On each side of a serving robot a round cover closes a 152.6 mm opening in the body and carries two curved lights. Take the opening's centre as datum. The cover's face leans 2 degrees to look slightly down. The steel deck's underside lies 31 mm above the centre, with two M3 threads 31 mm inboard of the face and 22 mm apart. The lights fill the rim outside a radius of 62 mm, beyond 31 mm above and below the centre. Each light and its board are held by two 2.2 mm tapping screws, 53 mm from the centre and 35 degrees either side of vertical, seated 10 mm behind the face. A sensor slot 46 mm high runs in from front and rear, and its back wall begins 60 mm from the centre. Moulds must open straight. Yearly need: 4,000.

This is a visible cover with bosses on its back, so it is moulded in white ABS with a 2.5 mm wall. It measures 152 mm across, which leaves 0.3 mm all round, and its face is crowned by 4 mm.

The rim is cut away above and below for the lights. At front and rear, notches 48 mm high end 59 mm from the centre, so the slot runs on to its back wall. Four 5 mm bosses, cored for 2.2 mm screws, reach back to the lights' seats.

A tab 38 mm deep runs inward under the deck and carries the disc, so no screw shows from outside. It thickens from 2.3 mm toward the disc, which lets it leave the mould. But its root is then 3.9 mm thick behind a 2.5 mm wall, where about 1.5 mm is the most that leaves no sink mark, so a plain face would show a line. A groove in the face therefore runs over the root, 29 mm above the centre, 44 mm long, 5 mm wide and 0.5 mm deep. The mark falls on its floor, where it passes for part of the groove. The tab's two countersunk holes lie across the pull, so they are drilled in a jig.

The part in FreeCAD (millimetres):

```python
"""Side disc, lying face up: its origin is the opening's centre, y points up the robot and z out of the face.

DISC_X is measured from the robot's middle, DISC_Z and DECK_Z from the floor.
"""

import math
import FreeCAD as App
import Part
from FreeCAD import Vector

THIN_WALL = 2.5
BOSS_DRAFT, PIN_DRAFT = math.tan(math.radians(0.8)), math.tan(math.radians(0.55))
CLEAR = {2: 2.4, 2.5: 2.9, 3: 3.4, 4: 4.5, 5: 5.5, 6: 6.6}
PILOT = {2.2: 1.7, 2.9: 2.3, 3.5: 2.8, 4.2: 3.3}
X = Vector(1, 0, 0)
Z = Vector(0, 0, 1)
SIDES = -1, 1
DISC_Z, DISC_R, DISC_X, DISC_CROWN, DISC_TILT = 165, 76, 242, 4, 2
DISC_NOTCH, DISC_NOTCH_R, ARC_R, ARC_FROM = 59, 24, 62, 31
ARC_SCREW_R, ARC_SCREW_ANGLE, ARC_SEAT, DISC_LEDGE, DISC_LEDGE_T, DISC_LEDGE_SLOPE = 53, 35, -10, 38, 2.3, 0.045
DISC_GROOVE, DISC_GROOVE_Y, DISC_GROOVE_DEPTH = (44, 5), 29, 0.5  # over the tab's root
DECK_Z = 196


def polar(r, angle):
    return r * math.cos(math.radians(angle)), r * math.sin(math.radians(angle))


def boss(at, d, length):
    """A round body up from at; it widens on its way."""
    return Part.makeCone(d / 2, d / 2 + BOSS_DRAFT * length, length, at)


def pilot(at, screw, depth):
    """The cored hole for a thread-forming screw."""
    r, length = PILOT[screw] / 2, depth + 1
    return Part.makeCone(r, r - PIN_DRAFT * length, length, at - Z)


def rounded_box(size, radius, z, at=(0, 0)):
    dx, dy = size[0] / 2 - radius, size[1] / 2 - radius
    corners = []
    for sx, sy, angle in ((1, 1, 0), (-1, 1, 90), (-1, -1, 180), (1, -1, 270)):
        centre = Vector(at[0] + sx * dx, at[1] + sy * dy, z)
        corners.append([centre + Vector(*polar(radius, angle + turn), 0) for turn in (0, 45, 90)])
    edges = []
    for i, corner in enumerate(corners):
        edges.append(Part.Arc(*corner).toShape())
        edges.append(Part.makeLine(corner[2], corners(i + 1) if False else corners[(i + 1) % 4][0]))
    return Part.Wire(edges)


def crown_arc(inset):
    """Half the crown's section, from the middle to the rim."""
    r = DISC_R - inset
    radius = (r**2 + DISC_CROWN**2) / (2 * DISC_CROWN)
    half = math.asin(r / radius) / 2
    middle = Vector(0, radius * math.sin(half), -inset - radius * (1 - math.cos(half)))
    return Part.Arc(Vector(0, 0, -inset), middle, Vector(0, r, -DISC_CROWN - inset)).toShape()


def crowned(inset, depth):
    """The layer of a side disc between two insets of its crown."""
    rim = Part.makePolygon([
        Vector(0, DISC_R - inset, -DISC_CROWN - inset),
        Vector(0, DISC_R - inset, -DISC_CROWN - depth),
        Vector(0, DISC_R - depth, -DISC_CROWN - depth),
    ])
    axis = Part.makeLine(Vector(0, 0, -depth), Vector(0, 0, -inset))
    profile = Part.Wire([crown_arc(inset), *rim.Edges, crown_arc(depth), axis])
    return Part.Face(profile).revolve(Vector(0, 0, 0), Z, 360)


def arc_zone(inner, start, z):
    """The upper light arc's share of the disc."""
    height = z[1] - z[0]
    zone = Part.makeBox(200, 100 - start, height, Vector(-100, start, z[0]))
    return zone.cut(Part.makeCylinder(inner, height, Vector(0, 0, z[0])))


DISC_PLACE = App.Placement(Vector(0, 0, DISC_Z), App.Rotation(Z, 90)) * App.Placement(Vector(0, -DISC_X, 0), App.Rotation(X, 90 + DISC_TILT))
HOME = DISC_PLACE.inverse()
DISC_SCREWS, DISC_SEAT_Z = [(DISC_X - DISC_LEDGE + 7, y) for y in (-11, 11)], DECK_Z - DISC_LEDGE_T - 7 * DISC_LEDGE_SLOPE


def disc_ledge():
    """The tab by which a disc is screwed under the deck."""
    def level(x, half):
        t = DISC_LEDGE_T + (x - DISC_X + DISC_LEDGE) * DISC_LEDGE_SLOPE
        points = [(x, -half, DECK_Z), (x, half, DECK_Z), (x, half, DECK_Z - t), (x, -half, DECK_Z - t)]
        return Part.makePolygon([Vector(*p) for p in points + points[:1]])

    ledge = Part.makeLoft([level(DISC_X - DISC_LEDGE, 19), level(DISC_X - 1.5, 20)], True, True)
    return ledge.transformed(HOME.toMatrix())


def disc_groove():
    """Hides the sink mark over the tab's root; its floor follows the crown, and its sides lean for the mould."""
    length, width = DISC_GROOVE
    levels = [rounded_box((length + more, width + more), 2 + more / 2, z, (0, DISC_GROOVE_Y)) for z, more in ((-3, -0.2), (1, 0.2))]
    return Part.makeLoft(levels, True, True).cut(crowned(DISC_GROOVE_DEPTH, 7))


def screw_hole(x, y, d, depth, countersink):
    """A countersunk hole, up into the tab from its underside."""
    r, sink = d / 2, countersink / 2
    depth += 0.3 * d + 0.5
    side = [(0, -1), (sink, -1), (sink, 0), (r, sink - r), (r, depth - 0.6 * r), (0, depth), (0, -1)]
    half = Part.Face(Part.makePolygon([Vector(x - a, y, DISC_SEAT_Z + z) for a, z in side]))
    return half.revolve(Vector(x, y, 0), Z, 360).transformed(HOME.toMatrix())


bodies = [disc_ledge()]
cuts = [disc_groove()]
for turn in (0, 180):
    places = [Vector(*polar(ARC_SCREW_R, turn + 90 + s * ARC_SCREW_ANGLE), ARC_SEAT) for s in SIDES]
    bodies += [boss(p, 5, 7) for p in places]
    cuts += [pilot(p, 2.2, 5.5) for p in places]
    notch = Part.Face(rounded_box((80, 2 * DISC_NOTCH_R), DISC_NOTCH_R - 0.5, -8, (DISC_NOTCH + 40, 0))).extrude(Z * 9)
    for shape in (arc_zone(ARC_R, ARC_FROM, (-8, 1)), notch):
        cuts.append(shape.rotated(Vector(0, 0, 0), Z, turn))
cuts += [screw_hole(x, y, CLEAR[3], 3, 6.72) for x, y in DISC_SCREWS]

moulding = crowned(0, THIN_WALL).fuse(bodies)
for shape in cuts:
    moulding = moulding.cut(shape)

result = moulding.removeSplitter()
Part.show(result)
```
